Slag drawers roll on fixed castors under a cutting machine and weigh up to 400 kg when full. They are 1,000 mm wide and stand side by side every 1,300, with sides from 75 to 175 above the floor. On the line midway between two drawers, a steel foot bar 100 wide ends with a flat face, 140 to 200 above the floor. Drawers are pushed in past that bar by hand, often up to 70 off their line. Something fixed to the bar's end must steer both neighbours until each has about 5 mm of play beside it. Five places per machine make 600 a year, and slag and dust fall everywhere.

One flat plate can steer two drawers, since both pass the same bar. It is laser-cut from 8 mm S235, welded by its edge to the bar's end and painted with the bed. Slag finds no pocket in it.

The gap between drawers is 300, so the plate is 290 wide where it guides, which leaves 5 on each side. At the bar it is only 140 wide, so it still catches a drawer that comes in 70 off its line, with 10 to spare.

Between the two widths each flank runs 75 outward over 130, a slope of 30 degrees that pushes the castors sideways gradually. A parallel part 50 long follows. The plate lies about 160 above the floor, within the height of the drawers' sides and of the bar's end face.

The part in FreeCAD (millimetres):

```python
"""Drawer guide. Leads two drawers in past a foot bar.

x = 0 is the machine's middle, and the bar's end face is at x = 930; drawers come in toward -x.
y = 0 is midway between the drawers, and z = 0 is the plate's underside, 160 above the floor.
"""

import FreeCAD as App
import Part
from FreeCAD import Vector

BED_BAY = 1300
FOOT_BAR = (420, 100, 60)
BED_FOOT_X = 980
DRAWER = (2550, 1000, 100)
DRAWER_PLAY, DRAWER_LEAD_IN, DRAWER_GUIDE_T = 5, (130, 75), 8

FOOT_FACE_X, DRAWER_GAP = BED_FOOT_X - FOOT_BAR[1] / 2, (BED_BAY - DRAWER[1]) / 2 - DRAWER_PLAY


def between_drawers(half):
    """A plate that lies between two drawers; half is its outline on one side."""
    corners = [Vector(x, -y, 0) for x, y in half] + [Vector(x, y, 0) for x, y in half[::-1]]
    face = Part.Face(Part.makePolygon(corners + corners[:1]))
    return face.extrude(Vector(0, 0, DRAWER_GUIDE_T))


length, flare = DRAWER_LEAD_IN

result = between_drawers([(FOOT_FACE_X - length - 50, DRAWER_GAP), (FOOT_FACE_X - length, DRAWER_GAP), (FOOT_FACE_X, DRAWER_GAP - flare)])
Part.show(result)
```
